- Rotor shaft of a direct-drive servo motor: 3.8 N m peak, 6,000 rpm, belt pull of 300 N at the middle of the output end. Datum: the motor's mounting face; positive toward the machine.
- Output: 16 k6 from 0 to +40 mm, with a 5 × 5 × 25 key level with the end and an M5 end thread.
- Front bearing: 20 mm bore, from −11 to −25. A seal sleeve of 19.985 mm bore, pressed on, fills 0 to −11.
- Rotor core: sheets with a 20.06 mm bore and a tab 3 mm wide and 1.3 mm deep, from −41 to −67. A 4 mm balance ring of 19.97 mm bore is pressed on at each end.
- Rear bearing: 15 mm bore, from −81 to −92.
- Encoder: 1:3 taper, 9 mm at its mouth, 8 mm long, entered at −99. Its M4 screw reaches to −84.2.
- The output end is splashed with mild cleaner.
- Volume: 3,000 a year.

Bending at the 16 mm step is 300 × 20 / 402 = 15 N/mm², so strength does not choose the steel. Splash and machining cost do: 303 is stainless and cuts freely. The shaft is turned from bar, milled for its two slots, and ground on the fits.

The largest diameter is a 25 mm collar from −25 to −37. The front bearing seats against one side and the front balance ring against the other. The journals are 20.01 and 15.01 mm. Diameters step down from the collar both ways, so everything goes on from its own end: the core's sheets slide, and the bearings, sleeve and balance rings are pressed.

A slot 3.1 mm wide and 1.5 mm deep guides the core's tabs and runs out at the rear. The output keyway is 3 mm deep and 4.97 mm wide, so the key is tight.

Centres of 60° stay in both ends, round the M5 hole and the encoder's taper, so the ground diameters share one axis. The output end is held to 0/+0.012, which lets it fall 0.001 mm below k6. The lower limit must rise to +0.001.

CAD program (FreeCAD, mm):

```python
"""Shaft."""

import math
import FreeCAD as App
import Part
from FreeCAD import Vector

LEAD_IN = 0.5
FRONT_BEARING, FRONT_BEARING_Z = (20, 47, 14), -25          # 6204, and its rear face
JOURNAL_TIGHT = 0.01
STACK_Z = -54
LAMINATION_T = 0.5
ROTOR_SHEETS = 26
TAB_W, TAB_DEPTH = 3, 1.5
RING_T = 4
SHAFT_D, SHAFT_L, KEY, KEY_DEPTH, END_THREAD = 16, 40, (5, 5, 25), 3, 12.5     # IEC 60072-1 shaft end, DIN 6885 key, M5 end hole
FRONT_CENTRE_D = 8.1
REAR_CENTRE_D = 10.2
COLLAR_D, SHAFT_END, KEYWAY_W = 25, -99, 4.97                                   # the keyway is 5 P9
TAPER_D, TAPER_L, TAPER_SLOPE, TAPER_THREAD = 9, 8, 3, 9                        # the encoder's 1:3 taper and its M4 thread
REAR_BEARING, REAR_BEARING_Z = (15, 35, 11), -92                                # 6202, and its rear face


def section(points):
    """A half section (radius, z) to revolve about z."""
    corners = [Vector(r, 0, z) for r, z in points]
    return Part.Face(Part.makePolygon(corners + corners[:1]))


def slot(y, z1, z2, width, depth):
    """A round-ended slot along z, its end centres at z1 < z2, from its floor at y outwards."""
    r = width / 2
    a, b = Vector(-r, y, z1), Vector(r, y, z1)
    c, d = Vector(r, y, z2), Vector(-r, y, z2)
    edges = [Part.Arc(a, Vector(0, y, z1 - r), b).toShape(),
             Part.LineSegment(b, c).toShape(),
             Part.Arc(c, Vector(0, y, z2 + r), d).toShape(),
             Part.LineSegment(d, a).toShape()]
    return Part.Face(Part.Wire(edges)).extrude(Vector(0, depth, 0))


ROW_L = ROTOR_SHEETS * LAMINATION_T
JOURNAL_R, REAR_JOURNAL_R = (FRONT_BEARING[0] + JOURNAL_TIGHT) / 2, (REAR_BEARING[0] + JOURNAL_TIGHT) / 2
COLLAR_REAR, REAR_SHOULDER = STACK_Z + ROW_L + RING_T, REAR_BEARING_Z + REAR_BEARING[2]
TAB_START = STACK_Z + ROW_L + 0.5
SHAFT_FRONT = [(SHAFT_D / 2 - LEAD_IN, SHAFT_L), (SHAFT_D / 2, SHAFT_L - LEAD_IN), (SHAFT_D / 2, 0), (JOURNAL_R - LEAD_IN, 0), (JOURNAL_R, -LEAD_IN),
               (JOURNAL_R, FRONT_BEARING_Z), (COLLAR_D / 2 - 0.3, FRONT_BEARING_Z), (COLLAR_D / 2, FRONT_BEARING_Z - 0.3)]
SHAFT_REAR = [(REAR_JOURNAL_R - LEAD_IN, SHAFT_END), (REAR_JOURNAL_R, SHAFT_END + LEAD_IN), (REAR_JOURNAL_R, REAR_SHOULDER), (JOURNAL_R - LEAD_IN, REAR_SHOULDER),
              (JOURNAL_R, REAR_SHOULDER + LEAD_IN), (JOURNAL_R, COLLAR_REAR), (COLLAR_D / 2 - 0.3, COLLAR_REAR), (COLLAR_D / 2, COLLAR_REAR + 0.3)]
TAPER_SMALL = TAPER_D - TAPER_L / TAPER_SLOPE
CENTRE_SLOPE = math.tan(math.radians(30))
REAR_CENTRE_L = (REAR_CENTRE_D - TAPER_D) / (2 * CENTRE_SLOPE - 1 / TAPER_SLOPE)
SHAFT_TAPER = [(REAR_CENTRE_D / 2, SHAFT_END), (REAR_CENTRE_D / 2 - CENTRE_SLOPE * REAR_CENTRE_L, SHAFT_END + REAR_CENTRE_L), (TAPER_SMALL / 2, SHAFT_END + TAPER_L)]
FRONT_CENTRE_L = FRONT_CENTRE_D / 2 / CENTRE_SLOPE

profile = section([(0, SHAFT_L - FRONT_CENTRE_L), (FRONT_CENTRE_D / 2, SHAFT_L), *SHAFT_FRONT, *SHAFT_REAR[::-1], *SHAFT_TAPER, (0, SHAFT_END + TAPER_L)])
shaft = profile.revolve(Vector(0, 0, 0), Vector(0, 0, 1), 360)
shaft = shaft.cut(Part.makeCylinder(2.5, END_THREAD, Vector(0, 0, SHAFT_L - END_THREAD)))      # M5
shaft = shaft.cut(Part.makeCylinder(2, TAPER_THREAD, Vector(0, 0, SHAFT_END + TAPER_L)))       # M4
key_end = KEY[2] - KEYWAY_W / 2
shaft = shaft.cut(slot(SHAFT_D / 2 - KEY_DEPTH, SHAFT_L - key_end, SHAFT_L + key_end, KEYWAY_W, KEY[1]))
shaft = shaft.cut(slot(JOURNAL_R - TAB_DEPTH, REAR_SHOULDER, TAB_START, TAB_W + 0.1, TAB_DEPTH + 1))      # guides the laminations' tabs

result = shaft.removeSplitter()
Part.show(result)
```
